- Upper and lower bar of a rectangular tool frame on a transfer gantry; both to one drawing. Two a year.
- Ends: flat plates, 30 mm wide, stand 510 mm apart, each with a 9 mm hole on the bar's axis.
- Upper bar: a bracket lies on its front face, with M6 screws 72 mm either side of the middle, on the axis' height.
- Lower bar: a gripper hangs underneath, 211 mm left of the middle, on M6 screws 70 mm apart. Later tools of up to 3 kg must fit anywhere along the underside without new holes.
- Worst load: 100 N upward at mid-length; 0.3 mm of bending allowed.
- It is lifted at every stroke, so weight counts.

Tools must fit anywhere along the underside, which asks for a slot and not a row of holes. Slotted 30 x 30 profile in anodised 6063-T6 has one on each face, and the same slots take the bracket's and the gripper's M6 nuts. No side needs drilling.

The bar is sawn to 510 mm. Its core hole, 6.8 mm, is the tapping size for M8, so each end only needs a thread, 16 mm deep, for a screw through the end plate.

The section has about 29,000 mm⁴. As a beam resting on its ends it bends 100 x 510³ / (48 x 69,000 x 29,000) = 0.14 mm, half of what is allowed, and the stress is 7 MPa.

The part in build123d (millimetres):

```python
"""Frame bar."""

from build123d import *

BOTH = (-1, 1)
HANGING = (Align.CENTER, Align.CENTER, Align.MAX)
CELL = 30
SLOT = [(4.1, 0), (4.1, 2), (8.25, 2), (8.25, 5.4), (4.4, 9.2)]  # half width, depth
HOLLOW = [(5.2, 13.2), (5.2, 8.9), (9.6, 4.5), (9.6, -4.5), (5.2, -8.9), (5.2, -13.2)]  # between two cells
CORE_D, CORNER_HOLE_D, CORNER_HOLE_IN, PROFILE_R = 6.8, 4, 3.4, 2
FRAME_L = 510
CORE_THREAD = 16


def facing(point, way, along=None):
    """A place whose z points that way, and whose x points along."""
    return Plane(point, x_dir=along, z_dir=way).location


def mirrored(half):
    """A whole outline from its right half."""
    return half + [(-u, v) for u, v in reversed(half)]


def holes(points, way, d, depth):
    """Plain holes into the face that looks that way."""
    with Locations(*[facing(p, way) for p in points]):
        Cylinder(d / 2, depth, align=HANGING, mode=Mode.SUBTRACT)


def profile_section(cells):
    """30 x 30 or 60 x 30 slotted profile, across X."""
    centres = [(k - (cells - 1) / 2) * CELL for k in range(cells)]
    mouths = [((u, s * CELL / 2), 90 + 90 * s) for u in centres for s in BOTH] + [((s * cells * CELL / 2, 0), 90 * s) for s in BOTH]
    with BuildSketch(Plane.YZ) as section:
        RectangleRounded(cells * CELL, CELL, PROFILE_R)
        with Locations(*[Location(point, turn) for point, turn in mouths]):
            Polygon(*mirrored(SLOT), align=None, mode=Mode.SUBTRACT)
        with Locations(*[(u, 0) for u in centres]):
            Circle(CORE_D / 2, mode=Mode.SUBTRACT)
        with GridLocations(cells * CELL - 2 * CORNER_HOLE_IN, CELL - 2 * CORNER_HOLE_IN, 2, 2):
            Circle(CORNER_HOLE_D / 2, mode=Mode.SUBTRACT)
        if cells == 2:
            Polygon(*mirrored(HOLLOW[::-1]), align=None, mode=Mode.SUBTRACT)
    return section.sketch


with BuildPart() as bar:
    extrude(profile_section(1), FRAME_L / 2, both=True)
    for s in BOTH:
        holes([(s * FRAME_L / 2, 0, 0)], (s, 0, 0), 8, CORE_THREAD)

result = bar.part
```
